The round base drum of a press-unloading robot, 600 mm in outside diameter with an 8 mm steel wall, has three hand holes through which fitters reach cables and screws; each needs a removable closure that keeps wood dust out. Measured from the drum's lower edge, a hand hole runs from 32 to 98 mm in height and spans 38° of the wall, and the wall is free from 0 to 115 mm. There is no load but the odd kick, the closure should come off with one small tool, and 180 are needed a year.

A flat lid would touch the round drum only along one upright line, so I roll the hatch to the drum's 300 mm radius and it follows the wall all round. It is 2 mm DC01 sheet, laser-cut with its holes, rolled and painted.

It spans 48°, which gives 5° or 26 mm of overlap at each end. At 96 mm tall and centred on the 115 mm wall, it overlaps the opening by 22.5 mm below and 7.5 mm above.

Painted steel on painted steel wouldn't keep fine wood dust out: if the sheet is rolled to a radius of 297 mm instead of 300, it stands 0.2 mm off the wall midway between its screws. So a self-adhesive strip of soft foam rubber, 6 mm wide and 2 mm thick, goes on after painting, along all four edges of the inner face and outside the screw holes; it fits within the 7.5 mm overlap at the top. The screws are tightened until the foam beside them is about 1 mm thick. That squeeze is five times the 0.2 mm, so the foam presses on the wall midway too, and an M5 x 10 screw still has 7 mm of thread in the wall.

Four 5.5 mm holes take M5 screws into the drum. They sit at ±21.5°, halfway between the opening's edge and the hatch's own, so the threads land in full wall. Being symmetrical, the hatch fits either way up.

CAD program (build123d, mm):

```python
"""Hatch. z = 0 is its mid-height, 57.5 mm above the drum's lower edge."""

import math
from build123d import *

DOWN = (Align.CENTER, Align.CENTER, Align.MAX)
CUT = Mode.SUBTRACT


def polar(r, angle):
    return r * math.cos(math.radians(angle)), r * math.sin(math.radians(angle))


def both(value):
    return -value, value


CLEAR = {4: 4.5, 5: 5.5, 6: 6.6, 8: 9, 10: 11, 12: 13.5}
DRUM_D = 600
HATCH_ARC, HATCH_H, HATCH_T = 48, 96, 2
HATCH_HOLES = [(a, z) for a in both(21.5) for z in both(32)]


def at(origin, z=(0, 0, 1), x=None):
    """A place whose z axis points the given way."""
    return Plane(origin, x_dir=x, z_dir=z).location


def radial(r, angle, z):
    return at((*polar(r, angle), z), (*polar(1, angle), 0), (0, 0, -1))


def drill(places, d, depth):
    """Holes that go down the z axis of each place."""
    with Locations(*places):
        Cylinder(d / 2, depth, align=DOWN, mode=CUT)


def sector(inner, outer, arc, height, angle=0):
    """A piece of a ring, centred on z = 0."""
    with BuildPart() as part:
        with BuildSketch(Plane.XZ.rotated((0, 0, angle - arc / 2))):
            with Locations(((inner + outer) / 2, 0)):
                Rectangle(outer - inner, height)
        revolve(axis=Axis.Z, revolution_arc=arc)
    return part.part


# After painting, a foam strip 6 wide and 2 thick is stuck along all four edges of the inner face
with BuildPart() as hatch:
    add(sector(DRUM_D / 2, DRUM_D / 2 + HATCH_T, HATCH_ARC, HATCH_H))
    drill([radial(DRUM_D / 2 + HATCH_T, a, z) for a, z in HATCH_HOLES], CLEAR[5], 2 * HATCH_T)

result = hatch.part
```
